A machine base has a stabilising beam that comes off for transport. This part joins the tops of the two beams; another joins the undersides.

- Both beams are 100 mm square tube, in line, with 12 mm between their ends.
- Measured inward from the fixed beam's end, three M10 threads open in its top face at 30, 78 and 126 mm, on the centre line.
- The base's deck plate begins 185 mm inward from the same end.
- The part stays on the removable beam for good and unscrews from the fixed one.
- A foot 820 mm beyond the joint pushes up with 1.2 kN. Over the 110 mm between the two joining parts, this puts 9 kN of thrust along this one.
- People step on it, so no screw head may stand proud.
- Need: 150 a year.

Thrust along a flat joint suits a plain strap: S235 plate, 100 × 285 × 10 mm, laser-cut, then drilled and countersunk in a jig. It is as wide as the beams, and its long edges give the weld to the removable beam its length.

Of the 285 mm, 160 lie on the fixed beam, 12 bridge the gap and 113 are welded to the removable beam. The inner end stops 25 mm short of the deck plate.

Three countersunk holes take M10 screws whose heads lie 0.3 mm under the face. Each screw carries 9/3 = 3 kN across the joint. The 10 mm thickness leaves metal under the 23 mm countersinks. Even through a countersink's full width the plate keeps 77 × 10 mm, so the stress is at most 12 MPa.

The welded half has no holes, so only three screws have to be undone from above.

The part in CadQuery (millimetres):

```python
"""Upper splice. The origin is the middle of its underside, which lies on the beams; +y points inward.

SPLICE_END and SPLICE_BOLTS count from the deck plate's centre line, where the fixed beam ends at -510.
"""

import cadquery as cq

TUBE = 100
TUBE_R = 5
PAD_T = 10
SPLICE_L, SPLICE_END, SPLICE_BOLTS = 285, -350, (-480, -432, -384)
CLEAR = {2.5: 2.9, 3: 3.4, 4: 4.5, 5: 5.5, 6: 6.6, 8: 9, 10: 11, 12: 13.5, 16: 17.5, 20: 22}
SUNK = 0.3  # a countersunk head lies this far under the face


def countersink(d):
    return 2.24 * d + 2 * SUNK


SPLICE_Y = SPLICE_END - SPLICE_L / 2

result = (
    cq.Workplane("XY")
    .box(TUBE, SPLICE_L, PAD_T, centered=(True, True, False))
    .edges("|Z")
    .fillet(TUBE_R)
    .faces(">Z")
    .workplane(origin=(0, 0, PAD_T))
    .pushPoints([(0, y - SPLICE_Y) for y in SPLICE_BOLTS])
    .cskHole(CLEAR[10], countersink(10), 90)
)
```
